A flat three-core lead leaves a splash-exposed servo through a notch in the case's end wall, and this part has to seal the notch and hold the lead. The wall is 1.6 mm thick; measured up from the flange of the cover that closes the notch from below, the notch runs from 0.2 to 6.8 and is 7 wide, and the cores, 1.5 mm each at 1.5 pitch and joined by thin webs, pass at 4.4. On the inner side the cover's lip rises to 1.2, and a separate seal runs past in a rebate 0.95 deep into the wall and 1.0 high, which must stay free; a circuit board begins 1.6 mm inside the wall. Yearly need: 20,000.

Three leak paths meet here: round the notch, under it and along the cores. Soft nitrile, compression moulded, closes all three by squeeze.

The body is 0.3 oversize on each side, at the top and below the cover's flange, so closing the cover presses it home. Flanges 1 mm thick on both faces of the wall stop it from being pulled through. The inner foot is cut back to a height of 1.0, which leaves the neighbouring seal its way past.

Holes of 1.3 grip the 1.5 cores, and a slit of 0.4 takes the webs between them. A tapered nose outside spreads the lead's bending. The cores' way runs across the mould's opening, so a side core forms it.

The model, in CadQuery:

```python
"""Grommet, where it sits in the case: the cover's flange is at z = 2.4 (BASE_Z), x = 0 is the middle of the case, and +x points out through the wall."""

from math import radians, tan
import cadquery as cq

LENGTH = 60
DRAFT = 0.5
BASE_Z = 2.4
CASE_Z = 2.6
SEAM_Z = 33.5
ROOM_L = 56.3
REBATE = 0.95
SQUEEZED = 0.77  # a seal's fitted thickness over its free one
SEAL_H = 1.3
REBATE_Z = BASE_Z + SQUEEZED * SEAL_H
BASE_TAPER = (SEAM_Z - CASE_Z) * tan(radians(DRAFT))
BOARD_Z = 3.6
NOTCH_W, NOTCH_Z, GROMMET_LIP, GROMMET_SQUEEZE, GROMMET_NOSE_X = 7, 9.2, 1, 0.3, 33
GROMMET_HOLE, GROMMET_SLIT = 1.3, 0.4  # tight on the cores and on the webs between them
WIRE_D = 1.5
LEAD_Z = 6.8
FROM_BASE = (True, True, False)

# Fills the notch in the end wall, with a flange on each side, and grips the three cores
inside, outside = ROOM_L / 2 - 0.05, LENGTH / 2 - BASE_TAPER + 0.05
top, width = NOTCH_Z + GROMMET_SQUEEZE, NOTCH_W + 2 * GROMMET_SQUEEZE
grommet = (
    cq.Workplane("XZ")
    .polyline([(inside, REBATE_Z), (inside + REBATE, REBATE_Z), (inside + REBATE, BASE_Z - GROMMET_SQUEEZE),
               (outside, BASE_Z - GROMMET_SQUEEZE), (outside, top), (inside, top)])
    .close()
    .extrude(width / 2, both=True)
)
for x, z in ((inside - GROMMET_LIP / 2, BOARD_Z), (outside + GROMMET_LIP / 2, BASE_Z - GROMMET_SQUEEZE)):
    flange = cq.Workplane("XY", origin=(x, 0, z)).box(
        GROMMET_LIP, NOTCH_W + 2 * GROMMET_LIP, NOTCH_Z + GROMMET_LIP - z, centered=FROM_BASE)
    grommet = grommet.union(flange)

nose = (
    cq.Workplane("YZ", origin=(outside + GROMMET_LIP, 0, LEAD_Z))
    .placeSketch(cq.Sketch().rect(NOTCH_W, 4.2).vertices().fillet(1.5))
    .extrude(GROMMET_NOSE_X - outside - GROMMET_LIP, taper=5)
)

lead = cq.Workplane("YZ", origin=(inside - GROMMET_LIP, 0, LEAD_Z))
lead_l = GROMMET_NOSE_X - inside + GROMMET_LIP
holes = lead.rarray(WIRE_D, 1, 3, 1).circle(GROMMET_HOLE / 2).extrude(lead_l)
slit = lead.rect(2 * WIRE_D, GROMMET_SLIT).extrude(lead_l)

result = grommet.union(nose).cut(holes.union(slit))
```
